This part joins a robot car's wheel to its axle.

Datum: the clamping face at the inboard end, z = 0, with z outwards.
- That face presses on a bearing's inner ring, 15 mm bore and about 20 mm outside, or on a 19 mm sleeve. It must not touch the bearing's seal.
- The axle is 12 mm, with a 4 x 4 x 25 mm parallel key. An M12 nut with a 24 mm washer clamps everything from outside.
- The rim's inboard face lies at z = 32. Its disc is 4 mm thick, with a 26.2 mm centre hole and six 4.5 mm holes on a 48 mm circle. It is flat out to 68 mm diameter, where weld dents begin.
- Load: 12 N m both ways, and 420 N radially at z = 34.
- The wheel comes off at every puncture.
- 800 a year; grit and dust.

Everything but the keyway and the screw holes is round, so the hub is turned. I choose C45 because the six M4 threads are used at every puncture and the key's load reverses. At 12 N m the key pushes with 2,000 N on about 21 x 1.5 mm, or 63 MPa.

A 20 mm nose, 1.5 mm long, meets the inner ring and keeps the 32 mm body off the seal. The flange is 62 mm across, inside the weld dents, and 8 mm thick, so an M4 x 12 screw through the rim fills the thread.

A 26 mm pilot centres the wheel. It is 4.5 mm long, so it stands 0.5 mm proud of the rim. The 24 mm washer is smaller than the rim's 26.2 mm hole, so it clamps the hub, not the disc, and stays on when the wheel comes off. The keyway runs right through, so it can be broached. Zinc plating protects the steel.

The part in CadQuery (millimetres):

```python
"""Hub."""

import cadquery as cq

WHEEL_Y = 290
RIM_T, RIM_BOLT_R, RIM_BOLTS = 2, 24, 6
SHAFT_D = 12
KEY = {SHAFT_D: (4, 2.5, 1.8)}  # width, depth in the shaft and in the hub
HUB_Y, HUB_D, HUB_FLANGE_D, HUB_FLANGE_T, HUB_NOSE_D, HUB_PILOT_D, HUB_PILOT = 256, 32, 62, 8, 20, 26, 4.5
HUB_FACE = WHEEL_Y - RIM_T - HUB_Y
HUB_L = HUB_FACE + HUB_PILOT


def section(points):
    """Half of a round piece, as (radius, z)."""
    return cq.Workplane("XZ").polyline(points).close()


def keyway(d):
    """The way for a parallel key in the +x side of a bore."""
    width, _, rise = KEY[d]
    length = d / 2 + rise
    return cq.Workplane("XY").center(length / 2, 0).rect(length, width)


HUB_OUTLINE = [(HUB_NOSE_D / 2, 0), (HUB_NOSE_D / 2, 1.5), (HUB_D / 2 - 1, 1.5), (HUB_D / 2, 2.5), (HUB_D / 2, HUB_FACE - HUB_FLANGE_T), (HUB_FLANGE_D / 2 - 0.5, HUB_FACE - HUB_FLANGE_T),
               (HUB_FLANGE_D / 2, HUB_FACE - HUB_FLANGE_T + 0.5), (HUB_FLANGE_D / 2, HUB_FACE - 0.5), (HUB_FLANGE_D / 2 - 0.5, HUB_FACE), (HUB_PILOT_D / 2, HUB_FACE),
               (HUB_PILOT_D / 2, HUB_L - 0.5), (HUB_PILOT_D / 2 - 0.5, HUB_L)]

hub = section([(SHAFT_D / 2, 0.5), (SHAFT_D / 2 + 0.5, 0), *HUB_OUTLINE, (SHAFT_D / 2, HUB_L)]).revolve(360, (0, 0, 0), (0, 1, 0))
bolt_holes = cq.Workplane("XY").polarArray(RIM_BOLT_R, 30, 360, RIM_BOLTS).circle(4 / 2).extrude(HUB_L)

result = hub.cut(keyway(SHAFT_D).extrude(HUB_L)).cut(bolt_holes)
```
